In a robot's shoulder linkage a push rod ends in two side bars that hold it to the crank's 20 mm pin, and at 500 a year this is one such bar. Taking the pin's axis as the datum, it carries a 20 x 37 x 9 ball bearing there, whose inner ring rests on a 28 mm washer that stands 1 mm above the bar's inner face; at the other end it lies on a 10 mm plate over a block with M8 threads at 138 and 202 mm and 8 mm dowels at 160 and 180 mm, all on one line. Each bar takes up to 2.9 kN, push or pull, when the brake falls with the arm leaning back.

The bearing sets the section. Its seat is 9 mm deep and needs a lip behind it, so the bar is 10 mm thick, and the hole in the lip is 32 mm, which clears the washer.

With a width of 44 mm, about 3.5 mm is left on each side of the seat. The net section there is some 75 mm², so 2.9 kN gives 39 MPa, low for 6061. The same width runs straight to a round end centred at 215 mm, past the last screw.

The dowels take the load along the bar and the two M8 screws clamp it. The screws are countersunk, to leave the outer face flat.

The outline is laser-cut. Bearing seat and dowel holes are then made in one holding, because the distance between them sets the rod's length and both bars must match. The seat is 0.02 mm under the bearing's size for a press fit.

The part in FreeCAD (millimetres):

```python
"""Knee bar."""

import FreeCAD as App
import Part
from FreeCAD import Vector

THREAD = {2.5: (0.45, 2.05, 2.9, 4.5, 2), 3: (0.5, 2.5, 3.4, 5.5, 2.5), 4: (0.7, 3.3, 4.5, 7, 3), 5: (0.8, 4.2, 5.5, 8.5, 4),
          6: (1, 5, 6.6, 10, 5), 8: (1.25, 6.8, 9, 13, 6), 10: (1.5, 8.5, 11, 16, 8)}
TIGHT = 0.02
LINK_BEARING = (20, 37, 9)
LINK_T = 10
LINK_HOLE = 32
BAR_R = 22
BAR_END = 215
COUPLER_BOLTS = (138, 202)
COUPLER_DOWELS = (160, 180)


def bored(at, d, deep):
    return Part.makeCylinder(d / 2, deep, at - Vector(0, 0, deep))


def clear(at, d, deep):
    return bored(at, THREAD[d][2], deep)


def countersunk(at, d, deep, sink=0):
    """For ISO 10642, its head so far under the face."""
    r1, r2 = THREAD[d][2] / 2, 1.12 * d + sink
    head = Part.makeCone(r1, r2, r2 - r1, at - Vector(0, 0, r2 - r1))
    return clear(at, d, deep).fuse(head)


def seat(at, d, deep, lead=0.5):
    """A bore that fits, with its lead-in."""
    lead_in = Part.makeCone(d / 2, d / 2 + lead, lead, at - Vector(0, 0, lead))
    return bored(at, d, deep).fuse(lead_in)


def top(x):
    return Vector(x, 0, LINK_T)


outline = Part.Wire([
    Part.LineSegment(Vector(0, -BAR_R, 0), Vector(BAR_END, -BAR_R, 0)).toShape(),
    Part.Arc(Vector(BAR_END, -BAR_R, 0), Vector(BAR_END + BAR_R, 0, 0), Vector(BAR_END, BAR_R, 0)).toShape(),
    Part.LineSegment(Vector(BAR_END, BAR_R, 0), Vector(0, BAR_R, 0)).toShape(),
    Part.Arc(Vector(0, BAR_R, 0), Vector(-BAR_R, 0, 0), Vector(0, -BAR_R, 0)).toShape(),
])
bar = Part.Face(outline).extrude(Vector(0, 0, LINK_T))

bar = bar.cut(seat(top(0), LINK_BEARING[1] - TIGHT, LINK_BEARING[2]))
bar = bar.cut(bored(top(0), LINK_HOLE, LINK_T))
for x in COUPLER_BOLTS:
    bar = bar.cut(countersunk(top(x), 8, LINK_T))
for x in COUPLER_DOWELS:
    bar = bar.cut(bored(top(x), 8, LINK_T))

result = bar.removeSplitter()
Part.show(result)
```
